A small plunger switch turns on the cabinet's lamp when the door opens. I need the part that holds this switch in the top of the doorway.

Datum: the plunger's tip where it touches the shut door. Directions are as seen from in front.

- The doorway's collar, of 2.5 mm steel, has its flat underside 24 mm above the datum. It runs from 6.5 to 82.5 mm behind it. Its upper side is out in the rain.
- The switch is 32 mm high and reaches from 15 to 67 mm behind the datum. Its flat right face, 6 mm to the right of the datum, is its mounting face.
- That face has two M5 threads, 12 mm deep: one 10 mm below the datum and 27 mm back, the other 10 mm above and 57 mm back.

The door pushes the plunger in by 4 mm, against its light spring only. The cabinet is painted after welding. 300 a year.

The switch hangs beneath a sheet whose other side gets the rain, so nothing should pierce that sheet. The bracket is therefore welded to the collar's underside, and is powder coated with the cabinet.

It is a plain angle of 2.5 mm S235, laser-cut and bent once. A 25 mm flange lies against the collar and points away from the switch. The other leg hangs 44 mm down beside the switch, with its face 6 mm to the right of the plunger's axis, so the switch lies flat against it.

The bracket is 50 mm deep, from 17 to 67 mm behind the door. This puts both 5.5 mm holes 10 mm from its front and rear edges. The lower hole is also 10 mm from the bottom edge, and the upper one stays clear of the bend. The screws go in from the right, where the doorway is open. The spring's push is too light to size anything.

The part in build123d (millimetres):

```python
"""Switch bracket. x points right, y up and z forward to the door; the brief's datum, the plunger's tip, is at (0, 0, 5)."""

import math
from build123d import *

X, Y, Z = Vector(1, 0, 0), Vector(0, 1, 0), Vector(0, 0, 1)
BOTH = (-1, 1)
CLEAR = {4: 4.5, 5: 5.5, 6: 6.6, 8: 9, 10: 11, 12: 13.5, 16: 17.5}
WALL_T, WALL_R = 2.5, 2.5  # sheet and inside bend radius
FRAME_X = 75
WHEEL_T = 10
DISC_X = 1 - FRAME_X
TAPPET_SIDE = 10
LIMIT_SCREWS = (22, 52)
LIMIT_BACK = FRAME_X + DISC_X + WHEEL_T / 2
DOOR_SWITCH_DROP = 24
DOOR_SWITCH_SCREWS = [(LIMIT_BACK + WALL_T, s * TAPPET_SIDE, -z) for s, z in zip(BOTH, LIMIT_SCREWS)]


def at(point, z_dir=Z, x_dir=None):
    return Plane(point, x_dir or (Y if abs(z_dir.X) > 0.9 else X), z_dir).location


def outline(corners, plane=Plane.XY):
    """A polygon of corners (u, v) or (u, v, radius)."""
    with BuildSketch(plane) as shape:
        Polygon(*[corner[:2] for corner in corners], align=None)
        for radius in sorted({corner[2] for corner in corners if len(corner) > 2}):
            points = shape.vertices()
            fillet([min(points, key=lambda p: math.dist((p.X, p.Y), corner[:2])) for corner in corners if corner[2:] == (radius,)], radius)
    return shape.sketch


def folded(line, t, r, plane=Plane.XY):
    """The section of a bent sheet: one face follows the line, and the metal lies to its left."""
    points = [Vector(p) for p in line]
    lefts = [Z.cross(b - a).normalized() for a, b in zip(points, points[1:])]
    face, back = [], []
    for point, before, after in zip(points, lefts[:1] + lefts, lefts + lefts[-1:]):
        turn = before.cross(after).Z
        radii = ((), ()) if abs(turn) < 1e-6 else ((r + t,), (r,)) if turn > 0 else ((r,), (r + t,))
        behind = point + (before + after) * (t / (1 + before.dot(after)))
        face.append((point.X, point.Y, *radii[0]))
        back.append((behind.X, behind.Y, *radii[1]))
    return outline(face + back[::-1], plane)


def drill(d, points, along=Z, depth=None):
    """Holes through all, or to a depth from the points."""
    with Locations(*[at(point, along) for point in points]):
        Hole(d / 2, depth)


with BuildPart() as piece:
    extrude(folded([(LIMIT_BACK + 25, DOOR_SWITCH_DROP), (LIMIT_BACK, DOOR_SWITCH_DROP), (LIMIT_BACK, -20)], WALL_T, WALL_R, Plane.XY.offset(-LIMIT_SCREWS[1] - 10)), 50)
    drill(CLEAR[5], DOOR_SWITCH_SCREWS, X)

result = piece.part
```
